The front end of a 0.9 kW servo motor carries the whole motor on the machine and fixes its shaft lengthwise. The motor's mounting face is z = 0, with z running into the motor.

The machine side has a 110 mm recess 5.5 mm deep and four M8 threads on a 145 mm circle; old motors have a 130 mm square face, and this one must match. The recess is turned to the motor's gauged spigot, and the play in it may be 0.01 mm. The shaft runs in a 25 × 52 × 15 ball bearing from z = 5, with a 25 × 40 × 7 lip seal from z = −5. The bearing must not move either way. A spring behind the motor's rear bearing presses the shaft toward the machine with 70 N.

The stator starts at z = 37. It is an octagon, 122 mm across flats, with a centring rim 107.92 mm in diameter and 2 long. Its coils stand out 9 mm between radii 35 and 47. Four M5 bolts on a 120 mm circle come through every other corner of it, the first at 22.5° from x, and reach 9 mm past its end. 400 a year.

One casting joins a square flange to an octagon. I use A356 from sand, parted at the flange's back, with 1.1° of draft outside and 2° in the pocket; it is light and carries the motor's heat to the machine.

The flange is 130 mm square and 10 thick, with its corners cut to a 165 mm circle. The spigot is 109.99 mm, which leaves the 0.01 mm of play. Behind an 11 mm wall a 100 mm pocket gives the coils room, and a 64 mm hub for the bearing stands in its middle.

The bearing rests against the step between its 52 mm bore and the seal's 40 mm bore, and the spring keeps it there. A circlip groove behind it holds it the other way, but not without play: the groove is 2.15 mm wide and the circlip 2 mm thick, so a pull into the motor of more than the spring's 70 N can move the bearing by 0.15 mm. That misses the need. The groove must start at z = 20.35 instead of 20, and a steel shim 43 × 51.8 mm, about 0.5 thick and ground to the gauged gap, must go between bearing and circlip. The hub runs on to z = 27 so that the groove has metal on both sides.

The stator centres in a 108 mm recess, 2.5 deep, so it seats on its face and not on its rim. Four M5 threads, 11 mm deep, take the long bolts.

CAD program (CadQuery, mm):

```python
"""Front shield."""

import math
import cadquery as cq

PITCH = {3: 0.5, 4: 0.7, 5: 0.8, 6: 1, 8: 1.25, 10: 1.5, 12: 1.5}  # ISO metric; M12 is a fine thread
CLEAR = {3: 3.4, 4: 4.5, 5: 5.5, 6: 6.6, 8: 9, 10: 11}
DRAFT = 1.1  # degrees, on the outside of the casting
STOCK = 2  # on the machined faces of castings
LEAD_IN = 0.5
DRILL_POINT = math.tan(math.radians(20))  # 140 degrees
MOTOR_FIT = 0.01  # play of the spigot: H6/j5, with the machine's recess turned to the gauged spigot
SPIGOT_D = 110
MOTOR_PCD = 145
MOTOR_W, MOTOR_CORNER_D, MOTOR_FLANGE_T, MOTOR_SPIGOT, OCTAGON = 130, 165, 10, 5, 122
FRONT_L = 37
TIE_R = 60
TIE_ANGLE = 22.5
TIE_THREAD = 11
REGISTER_D = 108
REGISTER = 2
POCKET_D = 100
FRONT_FLOOR = 11
FRONT_BEARING, FRONT_BEARING_Z, FRONT_HUB_D, FRONT_HUB_Z, MOTOR_SEAL = (25, 52, 15), 5, 64, 27, (25, 40, 7)  # 6205
CLIP_52 = (2, 6.7, 4.7, 2.5, 55, 7.6, 2.15)


def turned(points):
    """A round piece about z, from the (diameter, z) corners of half its section."""
    return cq.Workplane("XZ").polyline([(d / 2, z) for d, z in points]).close().revolve(360, (0, 0), (0, 1))


def drilled_depth(d, depth):
    return depth + 3 * PITCH[d]


def tapped(d, depth):
    """A blind tapped hole below z = 0: thread at its major diameter, then the tap drill's run-on and point."""
    core, deep = round(d - PITCH[d] + 0.001, 1), drilled_depth(d, depth)
    tip = deep + (core - 0.3) / 2 * DRILL_POINT
    return turned([(0, 0), (d, 0), (d, -depth), (core, -depth), (core, -deep), (0.3, -tip), (0, -tip)])


def lean(height):
    return height * math.tan(math.radians(DRAFT))


FRONT_CLIP = FRONT_BEARING_Z + FRONT_BEARING[2]


def octagon(flats, corner=2):
    return cq.Sketch().regularPolygon(flats / 2 / math.cos(math.pi / 8), 8, 22.5).vertices().fillet(corner)


def winding_room(floor, top, hub_d, hub_top):
    """The cast ring pocket of a shield, round its bearing hub."""
    slope = 2 * math.tan(math.radians(2))
    room = turned([(0, top), (0, hub_top), (hub_d, hub_top), (hub_d + slope * (hub_top - floor), floor), (POCKET_D, floor), (POCKET_D + slope * (top - floor), top)])
    return room.faces("<Z").edges().fillet(3)


def front_casting():
    """The mould parts at the flange's back."""
    outline = cq.Sketch().rect(MOTOR_W, MOTOR_W).circle(MOTOR_CORNER_D / 2, mode="i").vertices().fillet(4)
    flange = (
        cq.Workplane(cq.Plane((0, 0, MOTOR_FLANGE_T), (1, 0, 0), (0, 0, -1)))
        .placeSketch(outline)
        .extrude(MOTOR_FLANGE_T, taper=DRAFT)
    )
    body = (
        cq.Workplane("XY", origin=(0, 0, MOTOR_FLANGE_T))
        .placeSketch(octagon(OCTAGON + lean(FRONT_L), 3))
        .extrude(FRONT_L - MOTOR_FLANGE_T, taper=DRAFT)
    )
    return flange.union(body).cut(winding_room(FRONT_FLOOR, FRONT_L + STOCK, FRONT_HUB_D, FRONT_HUB_Z))


FRONT_BORE = [(FRONT_BEARING[1] + 2 * LEAD_IN, FRONT_HUB_Z), (FRONT_BEARING[1], FRONT_HUB_Z - LEAD_IN), (FRONT_BEARING[1], FRONT_BEARING_Z), (MOTOR_SEAL[1], FRONT_BEARING_Z), (MOTOR_SEAL[1], LEAD_IN - MOTOR_SPIGOT), (MOTOR_SEAL[1] + 2 * LEAD_IN, -MOTOR_SPIGOT)]


def register(z, way):
    """The turned recess in which the stator's rim centres."""
    return turned([(POCKET_D - 4, z), (REGISTER_D + 2 * LEAD_IN, z), (REGISTER_D, z + way * LEAD_IN), (REGISTER_D, z + way * (REGISTER + 0.5)), (POCKET_D - 4, z + way * (REGISTER + 0.5))])


# The spigot is rooted inside the flange
spigot_d = SPIGOT_D - MOTOR_FIT
spigot = turned([(0, MOTOR_FLANGE_T / 2), (0, -MOTOR_SPIGOT), (spigot_d - 2 * LEAD_IN, -MOTOR_SPIGOT), (spigot_d, LEAD_IN - MOTOR_SPIGOT), (spigot_d, MOTOR_FLANGE_T / 2)])

clip_groove = cq.Workplane("XY", origin=(0, 0, FRONT_CLIP)).circle(CLIP_52[4] / 2).extrude(CLIP_52[6])
motor_holes = cq.Workplane("XY", origin=(0, 0, -1)).polarArray(MOTOR_PCD / 2, 45, 360, 4).circle(CLEAR[8] / 2).extrude(MOTOR_FLANGE_T + 2)

shield = (
    front_casting()
    .union(spigot)
    .cut(turned([(0, FRONT_HUB_Z), *FRONT_BORE, (0, -MOTOR_SPIGOT)]))
    .cut(register(FRONT_L, -1))
    .cut(clip_groove)
    .cut(motor_holes)
)

tie_hole = tapped(5, TIE_THREAD).translate((TIE_R, 0, FRONT_L))
for k in range(4):
    shield = shield.cut(tie_hole.rotate((0, 0, 0), (0, 0, 1), TIE_ANGLE + 90 * k))

result = shield
```
